Glue drips and fingers must be kept out of the guides and belts in a dispenser's beam, while two carriages run along it. Their arms reach round the cover, above and below, and leave an opening 63.2 mm high. Use the columns' front plane and the beam's centre as datum. The beam's flanges end in that plane, 40 mm above and below the centre. Screw heads on the carriages pass 1 mm behind that plane, and 22 mm is free in front. The columns' inner faces are 640 mm apart and their outer faces 700 mm; each has two M3 threads, 340 mm from the centre and 14 mm above and below it. Between the columns nothing can support the cover but the beam's centre stop, a fixed nose 8 mm wide and 25 mm high at mid-span, 2 mm behind the columns' front plane. 120 a year are made. Operators brush against its edges, and the deburring drum takes only 300 mm.

The cover must be a straight strip that spans 640 mm and lies wholly in front of the columns' plane. An extruded 6063-T6 strip gives constant width, and its die also breaks the long edges that the drum can't.

It is 62 mm high, leaving 0.6 mm to the carriage arms above and below, and 700 mm long, flush with the columns' outer faces. The 10 mm thickness is for stiffness, and leaves 12 mm free in front. Bevels 5.7 mm wide and 1.5 mm deep soften the front edges. After sawing, two M3 clearance holes are drilled at each end and counterbored 7 mm deep, so that M3 x 6 screws reach 3 mm into the columns' threads. The sawn ends and the holes would be sharp where operators brush past, and the strip is too long for the drum: these edges are broken 0.3 mm by hand before it is fitted.

With the ends held, 10 N at mid-span would bend a 3 mm strip by about 10 x 640³/(192 x 69,000 x 129) = 1.5 mm, more than the 1 mm to the passing screw heads. With a pad on the centre stop's nose behind it, some 30 N would still reach them, and a leaning hand gives more. At 10 mm, 100 N at mid-span bends the strip by about 100 x 640³/(192 x 69,000 x 4,970) = 0.4 mm without a pad, and it takes some 250 N to reach the screw heads. It stands a leaning hand, but not someone who falls against it. It weighs 1.15 kg, 0.8 kg more than a 3 mm strip.

The cover doesn't keep fingers out. Between its edges and the beam's flanges, slots of 40 - 31 = 9 mm stay open above and below, and the guide blocks run only 12 mm behind the columns' plane; for such a slot ISO 13857 asks 80 mm. No strip can close them, as the carriage arms that pass there are 7.4 mm thick. So this need isn't met. Before anyone works at the machine, it needs an interlocked screen or a light curtain that stops the carriages before a hand reaches the beam. The model has neither, and the lead engineer must choose between them.

CAD program (CadQuery, mm):

```python
"""X cover. x runs along the beam, and z up from its centre. y = 0 is the cover's front face; its back, y = 10, lies on the columns' front plane."""

import cadquery as cq

CLEARANCE = {3: 3.4, 4: 4.5, 5: 5.5, 6: 6.6, 8: 9}
COUNTERBORE = {3: 6.2, 4: 8, 5: 10}
EDGE_BREAK = 0.3  # on sheets and covers that are too long to tumble
WIDTH = 700
SIDE_W = 30
INNER = WIDTH / 2 - SIDE_W
SIDE_X = INNER + SIDE_W / 2
X_COVER_W = 62
COVER_T = 10  # keeps a leaning hand from pushing it onto the carriages' screw heads
SCREW_GRIP = 3  # left under the heads of the M3 x 6 screws
COVER_BEVEL = (6, 1.5)
X_COVER_SCREWS = [(x, z) for x in (-SIDE_X - 5, SIDE_X + 5) for z in (-14, 14)]


def cover_section(width):
    x, (run, rise) = width / 2, COVER_BEVEL
    half = [(x - run, 0), (x - EDGE_BREAK, rise), (x, rise + EDGE_BREAK), (x, COVER_T - EDGE_BREAK), (x - EDGE_BREAK, COVER_T)]
    return [(-u, v) for u, v in half[::-1]] + half


cover = (
    cq.Workplane("ZY")
    .polyline(cover_section(X_COVER_W))
    .close()
    .extrude(WIDTH / 2, both=True)
)
# sawn ends and holes are broken by hand
cover = cover.faces("|X").edges().chamfer(EDGE_BREAK)
cover = (
    cover.faces("<Y")
    .workplane(origin=(0, 0, 0))
    .newObject([cover.val()])
    if False
    else cq.Workplane("XZ")
    .add(cover.val())
    .pushPoints(X_COVER_SCREWS)
    .cboreHole(CLEARANCE[3], COUNTERBORE[3], COVER_T - SCREW_GRIP)
)
cover = cover.faces("<Y or >Y").edges("%CIRCLE").chamfer(EDGE_BREAK)

result = cover
```
